- Gives a right prosthetic hand its grip on held objects, up to 2 kg and 45 N against the palm.
- Frame: z from the wrist plug's end to the fingers, x to the thumb, palm facing -y.
- It lies in a bed 1.1 mm deep that follows the palm's curved skin, 85 mm wide, and wraps round both sides as far as y = 3.
- The bed's lower edge runs through these points (x, z): (-29.9, 30.7), (-9.2, 31.9), (-6.5, 45.9), (0.7, 65.9), (24.1, 74.5), (36.1, 74.5). Below and beside it the thumb moves.
- The upper edge stays 1.3 mm short of the palm's edge at the knuckles.
- It may stand up to 1 mm above the palm's skin.
- Skin grease, household cleaners, dust, daily rubbing. A clinic must be able to renew it.
- 200 a year.

Grease and rubbing point to nitrile rubber. The pad is pressed in a mould over a core with the palm's shape, so it fits its bed without being forced flat. Being soft, it strips off the core although it wraps round the sides.

The base is 1.2 mm thick: it fills the 1.1 mm bed and stands 0.1 mm proud, so objects meet rubber before nylon. Eight raised bars add 0.45 mm. They are 4.4 mm wide at a pitch of 8.1 mm, which leaves grooves of 3.7 mm for dust and water. If an edge rests on only 40 mm of one bar, 45 N gives 0.26 MPa.

The lower bars end short at the thumb's opening. The upper ones cross the palm and climb toward the index finger. A 0.1 mm gap round the outline lets the pad drop into its bed, where it is bonded over its whole back with contact cement on the primed nylon. Solvent softens the cement, so a clinic can peel the pad off and bond a new one.

CAD program (build123d, mm):

```python
"""Palm pad."""

import math
from bisect import bisect
from functools import cache
from itertools import accumulate
from build123d import *

PALM = [(17, -24.4, 24.4, -24, 24, 0, 2, 2), (22, -26.6, 27.8, -24.2, 24.3, 0.5, 2.05, 2.1), (28, -30.8, 33.4, -23.4, 24.4, 2, 2.15, 2.5),
        (35, -34.6, 37.8, -21.8, 24.5, 3.5, 2.3, 3), (46, -39.2, 38.8, -19.2, 24.5, 5.5, 2.35, 3.5), (58, -41.2, 39.4, -17, 24.5, 6.5, 2.5, 3.9),
        (72, -42.8, 41, -15, 24.5, 7, 2.75, 4.2), (86, -43.4, 41.2, -14, 24.5, 7, 2.9, 4.2), (100, -43.4, 41, -13.2, 24.2, 7, 3, 4.2),
        (118, -43, 40.6, -12, 23.4, 7, 3, 4)]
PALM_END = {-26: [(-50, 87), (-30, 88), (-11, 92), (9, 95.5), (30, 97.5), (50, 97)],  # the knuckle edge (x, z) at three depths y
            2: [(-50, 93), (-30, 97.5), (-11, 102.5), (9, 106), (30, 106), (50, 104)],
            30: [(-50, 99), (-30, 106), (-11, 111.5), (9, 114), (30, 112.5), (50, 108)]}
PAD_DEPTH, PAD_PROUD, PAD_RIM, BAR_H, BAR_W = 1.1, 0.1, 1.4, 0.45, 4.4
PAD_EDGE = [(-48, 34), (-30, 30.8), (-17, 29.9), (-9.3, 32), (-7, 37.5), (-6.6, 46), (-4.2, 57), (0.6, 66), (10.5, 72), (24, 74.6), (36, 74.6), (48, 73)]  # x, z
PAD_WRAP_Y = 3  # it reaches this far round the sides
BARS = [(-50, -10), (-50, -8), (-50, -6.5), (-50, -4), (-50, -0.5), (-50, 50), (-50, 50), (-17.5, 50)]  # from x to x
BAR_Z, BAR_PITCH, BAR_BEND, BAR_RISE = 35, 8.1, -11, 0.1  # past x = BAR_BEND they climb toward the index finger
FINGERS = {  # knuckle x, y, z; splay; roll; size
    "little": (-32.3, 6, 104.7, -4.5, 9, "short"), "ring": (-12.5, 10, 112.3, -3, 4, "medium"),
    "middle": (8.5, 11.5, 115.3, 0, 0, "long"), "index": (28.7, 8.5, 114.3, 0.8, -4, "medium")}
CHEEK_R = 12.5


def polar(radius, degrees):
    return radius * math.cos(math.radians(degrees)), radius * math.sin(math.radians(degrees))


def flow(rows, count):
    """Rows at even steps on curves that pass through the given ones without overshooting them."""
    steps = [math.hypot(b[0] - a[0], max(abs(v - u) for u, v in zip(a[1:4], b[1:4]))) for a, b in zip(rows, rows[1:])]
    rates = [[(v - u) / h for u, v in zip(a, b)] for a, b, h in zip(rows, rows[1:], steps)]
    slopes = [rates[0], *([2 * p * q / (p + q) if p * q > 0 else 0 for p, q in zip(a, b)] for a, b in zip(rates, rates[1:])), rates[-1]]
    run, out = [0, *accumulate(steps)], []
    for i in range(count):
        s = i * run[-1] / (count - 1)
        k = min(bisect(run, s), len(steps)) - 1
        t, h = (s - run[k]) / steps[k], steps[k]
        out.append([(1 + 2 * t) * (1 - t) ** 2 * a + t * (1 - t) ** 2 * h * p + t * t * (3 - 2 * t) * b + t * t * (t - 1) * h * q
                    for a, b, p, q in zip(rows[k], rows[k + 1], slopes[k], slopes[k + 1])])
    return out


def oval_point(row, bearing):
    """A point of a full oval section; the bearing runs from the palm side (0) over +x (90) to the back (180)."""
    z, x0, x1, y0, y1, mid, palm_side, back = row
    c, s = polar(1, bearing)
    n = palm_side if c > 0 else back
    reach = (abs(c) ** n + abs(s) ** n) ** (-1 / n)
    return Vector((x0 + x1) / 2 + (x1 - x0) / 2 * s * reach, mid - c * reach * (mid - y0 if c > 0 else y1 - mid), z)


def hoop(points):
    return Wire([Edge.make_spline(points, periodic=True, parameters=list(range(len(points) + 1)))])


PALM_ROWS = flow(PALM, 400)


def palm_point(bearing, z, lift=0.0):
    """A point on the palm's skin, or lifted off it."""
    def on_skin(b, height):
        k = min(max(bisect(PALM_ROWS, [height]), 1), len(PALM_ROWS) - 1)
        low, high = PALM_ROWS[k - 1], PALM_ROWS[k]
        return oval_point([u + (v - u) * (height - low[0]) / (high[0] - low[0]) for u, v in zip(low, high)], b)
    normal = (on_skin(bearing + 1, z) - on_skin(bearing - 1, z)).cross(on_skin(bearing, z + 1) - on_skin(bearing, z - 1)).normalized()
    return on_skin(bearing, z) + normal * lift


@cache
def palm_skin(lift=0.0):
    """The palm's outer body, or one that lies so far outside or inside it."""
    hoops = []
    for row in flow(PALM, 20):
        points = [palm_point(175 + 10 * k, row[0], lift) for k in range(36)]
        hoops.append(hoop([Vector(p.X, p.Y, row[0]) for p in points]))
    return Solid.make_loft(hoops)


@cache
def beyond_palm():
    """All that lies past the palm's knuckle edge."""
    sections = []
    for y, line in PALM_END.items():
        edge = [(x, y, z) for x, z in line]
        corners = [edge[-1], (edge[-1][0], y, 130), (edge[0][0], y, 130), edge[0]]
        sections.append(Wire([Edge.make_spline(edge, parameters=list(range(len(edge)))), *(Edge.make_line(a, b) for a, b in zip(corners, corners[1:]))]))
    return Solid.make_loft(sections)


def block(x, y, z, mode=Mode.ADD):
    """A box between pairs of coordinates."""
    add(Solid.make_box(abs(x[1] - x[0]), abs(y[1] - y[0]), abs(z[1] - z[0]), Plane((min(x), min(y), min(z)))), mode=mode)


def through(sketch, y0, y1, mode=Mode.ADD):
    """Extrudes a palm view (x, z) from y0 to y1."""
    extrude(Plane.XZ.offset(-y0) * sketch, amount=y1 - y0, dir=(0, 1, 0), mode=mode)


def outline(*corners, discs=()):
    """A sketch through corners (u, v) or (u, v, radius), joined with discs (u, v, radius)."""
    points = [c[:2] for c in corners]
    if sum(a[0] * b[1] - a[1] * b[0] for a, b in zip(points, points[1:] + points[:1])) < 0:
        points.reverse()
    with BuildSketch() as sketch:
        if points:
            Polygon(*points, align=None)
        for u, v, radius in (c for c in corners if len(c) == 3):
            fillet(sketch.vertices().sort_by_distance((u, v, 0))[0], radius)
        for u, v, radius in discs:
            with Locations((u, v)):
                Circle(radius)
    return sketch.sketch


def curved(curve, *corners):
    """A sketch bounded by a spline and by straight lines through the corners."""
    with BuildSketch() as sketch:
        with BuildLine():
            Spline(*curve)
            Polyline(curve[-1], *corners, curve[0])
        make_face()
    return sketch.sketch


KNUCKLES = {name: Pos(x, y, z) * Rot(0, splay, 0) * Rot(0, 0, roll) for name, (x, y, z, splay, roll, _) in FINGERS.items()}


def knuckle_notch(name, drop=0.0):
    """The notch (x, z) in which a finger swings; it runs out through the side of the palm at the outer fingers."""
    left, right = (16 if name == outer else 11.5 for outer in ("little", "index"))
    low = -CHEEK_R - 0.9 - drop
    return outline((-7.6, low), (7.6, low), (right, low + right - 7.6), (right, 20), (-left, 20), (-left, low + left - 7.6))


def pad_outline(grow):
    return curved([(x + grow * 0.7, z - grow * 0.7) for x, z in PAD_EDGE], (PAD_EDGE[-1][0] + grow * 0.7, 120), (PAD_EDGE[0][0] + grow * 0.7, 120))


@cache
def past_pad(rim):
    """All that lies beyond the pad's upper edge, where the palm keeps a rim so wide."""
    with BuildPart() as past:
        add(Pos(0, 0, -rim) * beyond_palm())
        for name in FINGERS:
            extrude(KNUCKLES[name] * (Plane.XZ.offset(-10) * knuckle_notch(name, rim)), amount=40, dir=Plane(KNUCKLES[name]).y_dir * -1)
    return past.part


def bar_outline(k):
    (x0, x1), z = BARS[k], BAR_Z + k * BAR_PITCH
    rise = lambda x: z + BAR_RISE * max(x - BAR_BEND, 0)
    if x1 < BAR_BEND + 8:
        return outline((x0, z - BAR_W / 2), (x1 - BAR_W / 2, z - BAR_W / 2), (x1 - BAR_W / 2, z + BAR_W / 2), (x0, z + BAR_W / 2), discs=[(x1 - BAR_W / 2, z, BAR_W / 2)])
    r = BAR_W / 2
    return outline((x0, z - r, r - 0.2), (BAR_BEND, z - r, 40), (x1, rise(x1) - r, r - 0.2), (x1, rise(x1) + r, r - 0.2), (BAR_BEND, z + r, 40), (x0, z + r, r - 0.2))


@cache
def make_palm_pad():
    with BuildPart() as lands:  # between the bars
        block((-47, 47), (-30, 10), (25, 110))
        for k in range(len(BARS)):
            through(bar_outline(k), -31, PAD_WRAP_Y - 1.5, Mode.SUBTRACT)
        add(palm_skin(PAD_PROUD), mode=Mode.SUBTRACT)
    with BuildPart() as pad:
        through(pad_outline(0), -30, PAD_WRAP_Y)
        add(palm_skin(PAD_PROUD + BAR_H), mode=Mode.INTERSECT)
        add(lands.part, mode=Mode.SUBTRACT)
        add(past_pad(PAD_RIM), mode=Mode.SUBTRACT)
        add(palm_skin(-PAD_DEPTH), mode=Mode.SUBTRACT)
    return pad.part


result = make_palm_pad()
```
